A robot's forearm is an open trough full of cables and a vacuum conduit, and this lid closes its rear part and comes off for service. Datum is the forearm's roll axis and rear face: flat lands lie 61.5 mm to each side, with M4 threads 31 mm below the axis at 44, 204 and 364 mm from that face; the lid may reach from 0 to 395 mm, where the next plate begins. Inside, a rib at the root stands 54 mm above the axis, where it reaches 24 mm to each side; it widens to 59.5 mm a side at 26 mm above the axis. The conduit needs about 45 mm. The forearm rolls past a fixed boss, so everything must stay within 85 mm of the axis. Only knocks load it, its weight hangs on the elbow drive, and 1,500 are made a year.

Every gram here loads the elbow, so the lid is 2 mm aluminium. At 390 by 293 mm flat it weighs about 0.6 kg; in steel it would be 1.8 kg. Laser and press brake suit its straight folds, and 5052 bends without cracking. It is powder-coated.

The top's outside stands 68 mm above the axis, which clears both rib and conduit. A plain box of that height would bring its corners to about 91 mm from the axis and strike the boss. So each corner is cut by a 45° face, made with two bends, and the farthest point of the sheet, now its lower edge, lies at 74 mm. The slopes still clear the rib.

The sides run down over the lands to 38 mm below the axis, where three M4 screws a side hold them. The lid spans 4 to 394 mm from the rear face. Its front end is open, so the conduit can run on toward the wrist.

The part in FreeCAD (millimetres):

```python
"""Cable cover, drawn upside down: its top's outside is z = 0, its sides fold up, and the roll axis is at z = 68.
x = 0 lies 206 mm behind the forearm's rear face. The constants and taps are in the forearm's axes: y up from the roll axis, z to the side."""

import math
import FreeCAD as App
import Part
from FreeCAD import Vector

COVER_SHEET, COVER_SPAN, COVER_HALF, COVER_SIDE, COVER_FLAT, COVER_EDGE = 2, (210, 600), 61.5, 68, 28, -38
COVER_TAPS = [(x, -31) for x in (250, 410, 570)]
COVER_SLOPE = COVER_HALF + COVER_SHEET - COVER_FLAT  # each way, of the cable cover's two 45 degree faces


def outline(x, corners):
    """A face of lines and arcs across the x axis, from corners (y, z, radius)."""
    tips, arcs, edges = [Vector(x, y, z) for y, z, _ in corners], [], []
    for k, (tip, corner) in enumerate(zip(tips, corners)):
        radius = corner[2]
        if radius:
            back, on = (tips[k - 1] - tip).normalize(), (tips[(k + 1) % len(tips)] - tip).normalize()
            half = back.getAngle(on) / 2
            run, rise = radius / math.tan(half), radius / math.sin(half) - radius
            arcs.append([tip + back * run, tip + (back + on).normalize() * rise, tip + on * run])
        else:
            arcs.append([tip])
    for before, bend in zip([arcs[-1], *arcs], arcs):
        edges.append(Part.LineSegment(before[-1], bend[0]).toShape())
        if len(bend) > 1:
            edges.append(Part.Arc(*bend).toShape())
    return Part.Face(Part.Wire(edges))


# Bent section, with an inner radius of one thickness
top = COVER_SIDE - COVER_EDGE
inset = COVER_SHEET * math.tan(math.radians(22.5))
side = [
    (COVER_FLAT, 0, 2 * COVER_SHEET),
    (COVER_HALF + COVER_SHEET, COVER_SLOPE, 2 * COVER_SHEET),
    (COVER_HALF + COVER_SHEET, top, 0),
    (COVER_HALF, top, 0),
    (COVER_HALF, COVER_SLOPE + inset, COVER_SHEET),
    (COVER_FLAT - inset, COVER_SHEET, COVER_SHEET),
]
section = outline(COVER_SPAN[0], side + [(-y, z, radius) for y, z, radius in reversed(side)])
cover = section.extrude(Vector(COVER_SPAN[1] - COVER_SPAN[0], 0, 0))

# Rounded corners at the free edges of the sides
corners = [e for e in cover.Edges if e.CenterOfMass.z > top - 0.01 and e.Length < COVER_SHEET + 0.01]
cover = cover.makeFillet(4, corners)

# Screw holes through both sides
reach = COVER_HALF + COVER_SHEET + 1
holes = [Part.makeCylinder(4.5 / 2, 2 * reach, Vector(x, -reach, COVER_SIDE - y), Vector(0, 1, 0)) for x, y in COVER_TAPS]

result = cover.cut(holes)
Part.show(result)
```
